We need 48 a year of a seat that joins a router's guide rail to a prop below it. The prop is a 20 mm square steel tube, closed at its foot and welded to the seat's underside. The rail is 30 mm wide, and its underside is 6 mm above the prop's top. Of that height, 2 mm is for levelling shims, each 26 mm across the rail and 20 mm along it. M5 nuts can slide to any place in the rail's lower slot. The fitter must be able to shift the rail 3 mm to either side. The load is up to 170 N down and 130 N sideways.

With 2 mm given to shims, 4 mm remains for the seat. I cut it by laser from S235 plate, which welds to the prop and is painted with the frame.

Two M5 bolts hold the rail, 23 mm either side of the middle, so that their heads clear the prop and its weld. Each bolt passes a slot 5.5 mm wide and 11.5 mm long across the rail, which gives the 3 mm each way. The plate is 66 mm long, so a whole 20 mm shim lies over each bolt, and 28 mm wide to carry the shim's 26.

Half the load acts 13 mm beyond the prop's face: 85 x 13 = 1,105 N mm on a 28 x 4 mm section, or 15 MPa.

A 4 mm hole in the middle vents the tube, which the weld would otherwise seal.

The part in OpenSCAD (millimetres):

```openscad
// Saddle.

$fn = 96;

STEEL = 4;
RAIL_SET = 3;
VENT_D = 4;
SADDLE_W = 28;
SADDLE_L = 66;
SADDLE_SCREW = 23;
CORNER_R = 3;
SLOT_W = 5.5;

module slot(centers, width) {
    hull()
        for (x = [-centers / 2, centers / 2])
            translate([x, 0])
                circle(d = width);
}

module saddle_sketch() {
    difference() {
        offset(r = CORNER_R)
            square([SADDLE_W - 2 * CORNER_R, SADDLE_L - 2 * CORNER_R], center = true);
        for (y = [-SADDLE_SCREW, SADDLE_SCREW])
            translate([0, y])
                slot(2 * RAIL_SET, SLOT_W);
        circle(d = VENT_D);  // vents the prop
    }
}

linear_extrude(height = STEEL)
    saddle_sketch();
```
